In a palletizing arm, two levelling rods meet in one link at the elbow, which keeps its attitude while the arm moves. Coordinates are from the elbow axis, x rearward, y up; depth is outward from the lower arm's head face.

- Elbow: a 40 mm shaft with two opposed 32008 bearings, a 50 x 68 x 7 seal and a 68 x 7 cap. The head has a recess of 106 radius, 28 deep, and is 120 in radius.
- Rear rod: pin at (450, 243), the rod's near face at depth 56.
- Upper rod: pin at (-212, 222), near face at depth 15.
- Each pin is 30 mm and turns in two 6006 bearings. A cover holds them from the arm's side: 78 across, with a 55 mm spigot 14 long and four M5 on a circle of 67.
- A buffer on the forearm, 60 x 32, at radius 156 and depth -43, must be stopped on the ray at 80°, with 23 kN. The rear rod then carries 10.5 kN.
- A cable bracket: two M6 at (-59, 38) and (-29, 38).
- 300 a year.

Three pivots at three depths, plus a stop, make an awkward weldment but a simple casting. Grey iron is stiff, and it expands much like the bearings it holds, so their press fits last.

The plate is 38 thick and starts 7 clear of the arm's head. Its hub is longer, 67.5, and sinks into the recess. That makes room for both taper rollers in one bore of 68, cut in a single pass with one circlip groove between them, so both seats are in line.

Each rod boss is 46 thick: a 6 mm lip, 26 for the bearing pair and 14 for a cover's spigot. Both faces stop 2 short of their rods. Toward the upper pin the plate ramps down, since that rod runs 41 nearer to the arm.

The stop is a block beyond the head's 120 radius, reaching back beside it to the buffer. A window lightens the plate above the hub.

The part in FreeCAD (millimetres):

```python
"""Elbow plate. X and Y are the brief's; z also runs outward, but the head's face lies at z = 123, so z is the brief's depth + 123."""

import math
import FreeCAD as App
import Part
from FreeCAD import Vector

REAR_LEVER, UPPER_LEVER = (450, 243), (-212, 222)  # short sides of the two parallelograms
REAR_ROD_W = 200
UPPER_ROD_W = 159
DRAFT = 1.2
PRESS = 0.03  # N7: a bearing's outer ring in its seat; it closes the raceway by 0.02, for which the ball bearings have C3 or C4 play
POINT = math.tan(math.radians(90 - 140 / 2))  # of a carbide drill
PITCH = {3: 0.5, 4: 0.7, 5: 0.8, 6: 1, 8: 1.25, 10: 1.5, 12: 1.75, 16: 2, 20: 2.5}
TAP_DRILL = {3: 2.5, 4: 3.3, 5: 4.2, 6: 5, 8: 6.8, 10: 8.5, 12: 10.2, 16: 14, 20: 17.5}
CLEAR = {3: 3.4, 4: 4.5, 5: 5.5, 6: 6.6, 8: 9, 10: 11, 12: 13.5, 16: 17.5, 20: 22}


def polar(r, angle, about=(0, 0)):
    return about[0] + r * math.cos(math.radians(angle)), about[1] + r * math.sin(math.radians(angle))


def plus(a, b):
    return a[0] + b[0], a[1] + b[1]


def ring(pcd, count, start=0, about=(0, 0)):
    return [polar(pcd / 2, start + k * 360 / count, about) for k in range(count)]


def shifted(points, by):
    return [plus(p, by) for p in points]


def contour(wheels, z, inset=0):
    """The outline of a belt laid anticlockwise round wheels (x, y, radius), at height z and moved in by inset; a negative radius is a hollow."""
    wheels = [(x, y, r - inset) for x, y, r in wheels]
    ways = [math.atan2(b[1] - a[1], b[0] - a[0]) - math.asin((b[2] - a[2]) / math.dist(a[:2], b[:2]))
            for a, b in zip(wheels, wheels[1:] + wheels[:1])]

    def rim(wheel, way):
        return Vector(wheel[0] + wheel[2] * math.sin(way), wheel[1] - wheel[2] * math.cos(way), z)

    pieces = []
    for k, wheel in enumerate(wheels):
        hand = math.copysign(1, wheel[2])
        sweep = hand * ((hand * (ways[k] - ways[k - 1])) % math.tau)
        pieces.append(Part.Arc(*[rim(wheel, ways[k - 1] + sweep * f) for f in (0, 0.5, 1)]).toShape())
        pieces.append(Part.LineSegment(rim(wheel, ways[k]), rim(wheels[(k + 1) % len(wheels)], ways[k])).toShape())
    return Part.Wire(pieces)


def oblong(x0, y0, x1, y1, r):
    return [(x0 + r, y0 + r, r), (x1 - r, y0 + r, r), (x1 - r, y1 - r, r), (x0 + r, y1 - r, r)]


def slab(wheels, parting, low, high, radii=(0, 0), draft=DRAFT):
    """A cast body: the outline at the parting, drafted down to low and up to high, with these edge radii."""
    body = None
    for z in (low, high):
        if z != parting:
            inset = abs(z - parting) * math.tan(math.radians(draft))
            half = Part.makeLoft([contour(wheels, parting), contour(wheels, z, inset)], True, True)
            body = body.fuse(half) if body else half
    for z, radius in zip((low, high), radii):
        if radius:
            body = body.makeFillet(radius, [e for e in body.Edges if abs(e.CenterOfMass.z - z) < 1e-3])
    return body


def window(wheels, parting, low, high):
    """A cast opening: narrowest at the parting."""
    return slab(wheels, parting, low, high, draft=-DRAFT)


def boss(r, at, parting, low, high):
    """A round cast body, drafted both ways from the parting."""
    slope = math.tan(math.radians(DRAFT))
    lower = Part.makeCone(r - (parting - low) * slope, r, parting - low, Vector(*at, low))
    upper = Part.makeCone(r, r - (high - parting) * slope, high - parting, Vector(*at, parting))
    return lower.fuse(upper)


def clearance(points, start, end, m):
    low, high = sorted((start, end))
    return [Part.makeCylinder(CLEAR[m] / 2, high - low + 1, Vector(*p, low - 0.5)) for p in points]


def tapped(points, start, end, m):
    """Blind threads, each with its drill's deeper hole and point."""
    way, depth = math.copysign(1, end - start), abs(end - start)
    out, r, deep = Vector(0, 0, way), TAP_DRILL[m] / 2, depth + 3 * PITCH[m]
    tools = []
    for p in points:
        tools.append(Part.makeCylinder(m / 2, depth + 0.5, Vector(*p, start - way * 0.5), out))
        tools.append(Part.makeCylinder(r, deep, Vector(*p, start), out))
        tools.append(Part.makeCone(r, 0, POINT * r, Vector(*p, start + way * deep), out))
    return tools


def bored(at, start, end, d, through=False, lead=1):
    """A flat-bottomed bore with a lead-in chamfer."""
    way = math.copysign(1, end - start)
    mouth, into = Vector(*at, start - way * 0.5), Vector(0, 0, way)
    tools = [Part.makeCylinder(d / 2, abs(end - start) + 0.5 + 0.5 * through, mouth, into)]
    if lead:
        tools.append(Part.makeCone(d / 2 + lead + 0.5, d / 2, lead + 0.5, mouth, into))
    return tools


ROD_BEARING = (30, 55, 13)
TAPER = (40, 68, 19)
CIRCLIP_D, CIRCLIP_T, CIRCLIP_PLAY = 71, 2.5, 0.05
BUFFER_W = 32
EYE_W = 42
LIP = 6
GAP = 2
LUG_T = 46
LUG_R = 43
COVER_SCREWS = ring(67, 4, 45)
ROD_SEAT = ROD_BEARING[1] - PRESS


def bearing_seat(at, near, thick):
    """The seat of a pair of rod bearings, open to the far side, and its lip."""
    return bored(at, near - thick, near - LIP, ROD_SEAT) + bored(at, near - LIP, near, 48, True, 0)


def covered_seat(at, near):
    return bearing_seat(at, near, LUG_T) + tapped(shifted(COVER_SCREWS, at), near - LUG_T, near - LUG_T + 11, 5)


HEAD_R = 120
BRACKET_HOLES = [(28, -15), (28, 15)]
SEAL_DEPTH = 28
CAP_DEPTH = 37
LEVEL_DOG, LEVEL_W = 80, 80  # the angle of the stop's face, and the z of the buffer's middle


def taper_seats(at, sealed, capped):
    """The seats of two opposed tapered roller bearings, between the face with the lip seal and the one with the cap, and the circlip groove that they share."""
    a, b = sealed + SEAL_DEPTH, capped - CAP_DEPTH
    d = TAPER[1] - PRESS
    groove = Part.makeCylinder(CIRCLIP_D / 2, b + CIRCLIP_PLAY - a, Vector(*at, a))
    return bored(at, sealed, a, d, True) + bored(at, capped, b, d) + [groove]


PLATE_PARTING, PLATE_SIDES = 134, (130, 168)
PLATE_HUB = PLATE_SIDES[1] - CAP_DEPTH - CIRCLIP_T - SEAL_DEPTH
REAR_LUG_FACE, FRONT_LUG_FACE = REAR_ROD_W - EYE_W / 2 - GAP, UPPER_ROD_W - EYE_W / 2 - GAP
PLATE_SEATS = taper_seats((0, 0), PLATE_HUB, PLATE_SIDES[1])
PLATE_REAR_SEAT, PLATE_FRONT_SEAT = covered_seat(REAR_LEVER, REAR_LUG_FACE), covered_seat(UPPER_LEVER, FRONT_LUG_FACE)
PLATE_COVER_SEAT = bored(REAR_LEVER, PLATE_SIDES[0] - 2, REAR_LUG_FACE - LUG_T, 80, lead=0)
ELBOW_BRACKET_AT = (-44, 66)
PLATE_BRACKET_THREADS = tapped([(ELBOW_BRACKET_AT[0] + y, ELBOW_BRACKET_AT[1] - x) for x, y in BRACKET_HOLES], PLATE_SIDES[1], PLATE_SIDES[1] - 14, 6)
PLATE_TOOLING = clearance([(-60, 110), (140, 60), (330, 180)], *PLATE_SIDES[::-1], 6)  # holes to hold it on the mill


def elbow_plate_casting():
    p, toward = PLATE_PARTING, math.degrees(math.atan2(UPPER_LEVER[1], UPPER_LEVER[0]))
    outline = [(0, 0, 45), (REAR_LEVER[0], REAR_LEVER[1] - 5, 35), (110, 615, -450), (-45, 297, -130), (*UPPER_LEVER, LUG_R - 3)]
    ramp = [(130, PLATE_SIDES[1] + 10), (130, PLATE_SIDES[1]), (255, FRONT_LUG_FACE - 1), (400, FRONT_LUG_FACE - 1), (400, PLATE_SIDES[1] + 10)]
    ramp = Part.Face(Part.makePolygon([Vector(x, 150, z) for x, z in ramp + ramp[:1]])).extrude(Vector(0, -300, 0))
    part = slab(outline, p, *PLATE_SIDES, (3, 6))
    part = part.cut(window([(8, 66, 10), (82, 100, 10), (-28, 102, 10)], p, PLATE_SIDES[0] - 1, PLATE_SIDES[1] + 1))
    part = part.cut(ramp.rotated(Vector(0, 0, 0), Vector(0, 0, 1), toward))
    stop = slab(oblong(HEAD_R + 6, -66, HEAD_R + 45, 0, 4), p - 1, LEVEL_W - BUFFER_W / 2 - 1, p - 1, (1, 0))
    for body in (
        slab([(*UPPER_LEVER, LUG_R - 6), (-125, 140, 32)], p - 1, FRONT_LUG_FACE - LUG_T + 12, p - 1, (8, 0)),
        stop.rotated(Vector(0, 0, 0), Vector(0, 0, 1), LEVEL_DOG),
        boss(48, (0, 0), p, PLATE_HUB, PLATE_SIDES[1] - 8),
        boss(LUG_R, REAR_LEVER, p, PLATE_SIDES[0] - 2, REAR_LUG_FACE),
        boss(LUG_R, UPPER_LEVER, p, FRONT_LUG_FACE - LUG_T, FRONT_LUG_FACE),
    ):
        part = part.fuse(body).removeSplitter()
    return part


part = elbow_plate_casting()
part = part.cut(PLATE_COVER_SEAT + PLATE_REAR_SEAT + PLATE_FRONT_SEAT + PLATE_BRACKET_THREADS + PLATE_TOOLING)
part = part.cut(PLATE_SEATS)

result = part.removeSplitter()
Part.show(result)
```
